A control cabinet stands on the deck of a wheeled machine, and this piece closes its bottom, holds the 45 kg cabinet to the deck and gives the door's lower edge something to screw to. The cabinet wall is a sheet bent to a U: from the outside of its front, the inner face lies at 2 mm and the sides end at 220, where the door closes; the sides are 568 apart inside, and the two bends have a 2 mm inside radius. The deck has M6 threads 230 to each side of the centre, at 40 and 185 from the front. The door's M5 screws come in 20 above the deck, at the centre and 240 to each side. The hall is dusty but dry, the machine is wheeled about, and 50 cabinets are built a year.

One folded sheet does all three jobs. The floor is 2 mm DC01, laser cut and bent once, then welded between the cabinet's sides and powder coated with it.

The rear edge turns up as a 30 mm lip whose outer face lies at 220, in the door's plane. It also stiffens the long free edge. Two millimetres is too thin for a useful M5 thread, so the lip has three 7 mm holes for rivet nuts.

Four 6.6 mm holes lie over the deck's threads. The sheet rests flat on the deck, which bears the weight, so it hardly bends.

The front corners are chamfered by 3 mm. A square corner would foul the 2 mm radius inside the wall's bends and hold the floor off the front wall before welding.

The model, in CadQuery:

```python
"""Cabinet floor."""

import cadquery as cq

CLEAR = {2.5: 2.9, 3: 3.4, 4: 4.5, 5: 5.5, 6: 6.6, 8: 9, 10: 11}
RIVET_NUT = {5: (7, 13, 7), 6: (9, 16, 9)}  # long-grip nuts: diameter, length as set, and thread at the far end
CABINET_HALF = 286
CABINET_DEPTH = 220
SHEET, SHEET_BEND, CABINET_LIP = 2, 2, 30

SIDES = (-1, 1)

CABINET_FEET = [(side * 230, y) for side in SIDES for y in (40, 185)]
CABINET_INSIDE = CABINET_HALF - SHEET
DOOR_SCREWS = [(x, 20) for x in (-240, 0, 240)]

bend = SHEET_BEND + SHEET  # outside radius

floor = (
    cq.Workplane("YZ", origin=(-CABINET_INSIDE, 0, 0))
    .moveTo(SHEET, 0)
    .hLineTo(CABINET_DEPTH - bend)
    .tangentArcPoint((CABINET_DEPTH, bend), relative=False)
    .vLineTo(CABINET_LIP)
    .hLineTo(CABINET_DEPTH - SHEET)
    .vLineTo(bend)
    .tangentArcPoint((CABINET_DEPTH - bend, SHEET), relative=False)
    .hLineTo(SHEET)
    .close()
    .extrude(2 * CABINET_INSIDE)
)

# It lies between the sides, its front corners cut clear of their bends.
floor = floor.faces("<Y").edges("|Z").chamfer(3)

door_holes = (
    cq.Workplane("XZ", origin=(0, CABINET_DEPTH, 0))
    .pushPoints(DOOR_SCREWS)
    .circle(RIVET_NUT[5][0] / 2)
    .extrude(SHEET)
)
feet_holes = cq.Workplane("XY").pushPoints(CABINET_FEET).circle(CLEAR[6] / 2).extrude(SHEET)

result = floor.cut(door_holes).cut(feet_holes)
```
